A cast connector box on a robot's base, exposed to oily dust and splashes, has to be closed and opened again for service. Its rim is 192 x 270 mm outside with 12 mm corners and carries a rubber gasket 10 mm wide and 2 mm thick, which seals when squeezed to 1.6 mm and then pushes back with about 0.5 N/mm². From the rim's middle, M4 threads lie at (±88, ±127), (±91, ±42) and (0, ±130); each robot has two such boxes, which makes 1,600 lids a year.

What matters is that the lid stays flat between its screws, or the gasket leaks halfway. The ten threads are 84 to 88 mm apart, and the gasket pushes with 10 × 0.5 = 5 N per mm of rim.

I take 4 mm 6061-T6 sheet. If a strip 20 mm wide works as a beam clamped at both screws, it bows 0.1 mm over 88 mm. The gasket has 0.4 mm of squeeze, so most of it remains. With 2 mm sheet the same push would bow it eight times as much. The push fades as the lid rises, so the bow would settle at about 0.3 mm, but that leaves less than 0.1 mm of squeeze halfway, too little to rely on.

The outline repeats the rim, 192 x 270 mm with 12 mm corners, so no edge sticks out to catch. The holes are 4.5 mm. Everything is flat, so laser cutting finishes the shape in one step, without a tool to pay for.

The part in CadQuery (millimetres):

```python
"""Box lid."""

import cadquery as cq


def corners(x, y):
    return [(a * x / 2, b * y / 2) for a in (-1, 1) for b in (-1, 1)]


CLEAR = {3: 3.4, 4: 4.5, 5: 5.5, 6: 6.6, 8: 9, 10: 11, 12: 13.5, 16: 17.5, 20: 22, 24: 26}
BOX = dict(x=192, y=270, corner=12,
           screws=corners(176, 254) + corners(182, 84) + [(0, -130), (0, 130)])

t = 4  # thickness of the lid

cover = (
    cq.Workplane("XY")
    .box(BOX["x"], BOX["y"], t, centered=(True, True, False))
    .edges("|Z")
    .fillet(BOX["corner"])
    .faces(">Z")
    .workplane(origin=(0, 0, t))
    .pushPoints(BOX["screws"])
    .hole(CLEAR[4])
)

result = cover
```
